A belt idler turns on two sealed ball bearings, and this part carries them on a sprung arm. Heights are from the arm's upper face. A spacer fills the first 17 mm, and the bearings, 25 mm bore, 52 mm outside and 15 mm wide each, sit above it from 17 to 47 mm. Their inner rings are 33.6 mm across at the face. The arm is 8 mm thick with a 12.5 mm hole, reached from below, and a plate lies 70 mm above. The belts pull sideways at about 30 mm, always from the same side, with 255 N and at worst 800 N. The arm swings at 20 Hz. One per machine, 40 a year.

Everything here should be clamped into one solid stack, because loose rings would fret at 20 Hz. The spindle has a head on top and an M12 thread in its lower end, and a bolt through the arm draws bearings and spacer together. Its shank is 46 mm against a stack of 47 mm, so it never touches the arm before the rings are tight.

The pull stays on one side of the inner rings, so they may slide on. The seat is ground to 24.99 mm.

The head is 31 mm across, so it bears on the inner ring only. It is 14 mm high and ends at 61 mm, under the plate, with two flats 24 mm apart for a spanner. The thread is 25 mm deep.

At worst 800 N × 30 mm is 24 N m, or about 17 MPa in the threaded shank. C45 bar, turned and blackened, is ample.

The model, in build123d:

```python
"""Idler spindle, drawn upside down: z = 0 lies 47 mm above the arm's upper face, and z points down toward the arm. Its head bears on z = 0; a bolt through the tensioner's arm draws it against bearings and spacer."""

from build123d import *

CORE = {4: 3.3, 5: 4.2, 6: 5, 8: 6.8, 10: 8.5, 12: 10.2, 16: 14}
BASE_H = 508
TENSIONER_H = 78
ARM_T = 8
ARM_Z = BASE_H - TENSIONER_H
ARM_TOP = ARM_Z + ARM_T
IDLER_BEARING = (25, 52, 15)
IDLER_SPACER_L = 17
IDLER_BEARING_Z = ARM_TOP + IDLER_SPACER_L
SPINDLE_Z = IDLER_BEARING_Z + 2 * IDLER_BEARING[2]
SPINDLE_D, SPINDLE_L, SPINDLE_TAP, SPINDLE_CORE_L = IDLER_BEARING[0] - 0.01, SPINDLE_Z - ARM_TOP - 1, 25, 30
SPINDLE_HEAD_D, SPINDLE_HEAD_H, SPINDLE_FLATS = 31, 14, 24


def half_section(*points):
    """Half of a round piece, as (radius, height); a third size rounds that corner."""
    with BuildSketch(Plane.XZ) as half:
        with BuildLine():
            Polyline(*[point[:2] for point in points], close=True)
        make_face()
        for r, z, radius in [point for point in points if len(point) == 3]:
            fillet(half.vertices().sort_by_distance((r, z, 0))[0], radius)
    return half.sketch


def blind_thread(d, length, core, core_length):
    """The room of a tapped hole below z = 0, with its core hole and the drill's point."""
    with BuildPart() as room:
        revolve(half_section((0, 0), (d / 2, 0), (d / 2, -length), (core / 2, -length), (core / 2, -core_length), (0, -core_length - 0.3 * core)), Axis.Z)
    return room.part


head, r = SPINDLE_HEAD_D / 2, SPINDLE_D / 2
with BuildPart() as spindle:
    revolve(half_section((0, -SPINDLE_HEAD_H), (head, -SPINDLE_HEAD_H), (head, 0), (r, 0), (r, SPINDLE_L - 0.5), (r - 0.5, SPINDLE_L), (0, SPINDLE_L)), Axis.Z)
    with Locations((0, 0, SPINDLE_L)):
        add(blind_thread(12, SPINDLE_TAP, CORE[12], SPINDLE_CORE_L), mode=Mode.SUBTRACT)
    with Locations((0, 0, -SPINDLE_HEAD_H)):
        with GridLocations(0, SPINDLE_FLATS + 10, 1, 2):
            Box(SPINDLE_HEAD_D, 10, SPINDLE_HEAD_H, mode=Mode.SUBTRACT)

result = spindle.part
```
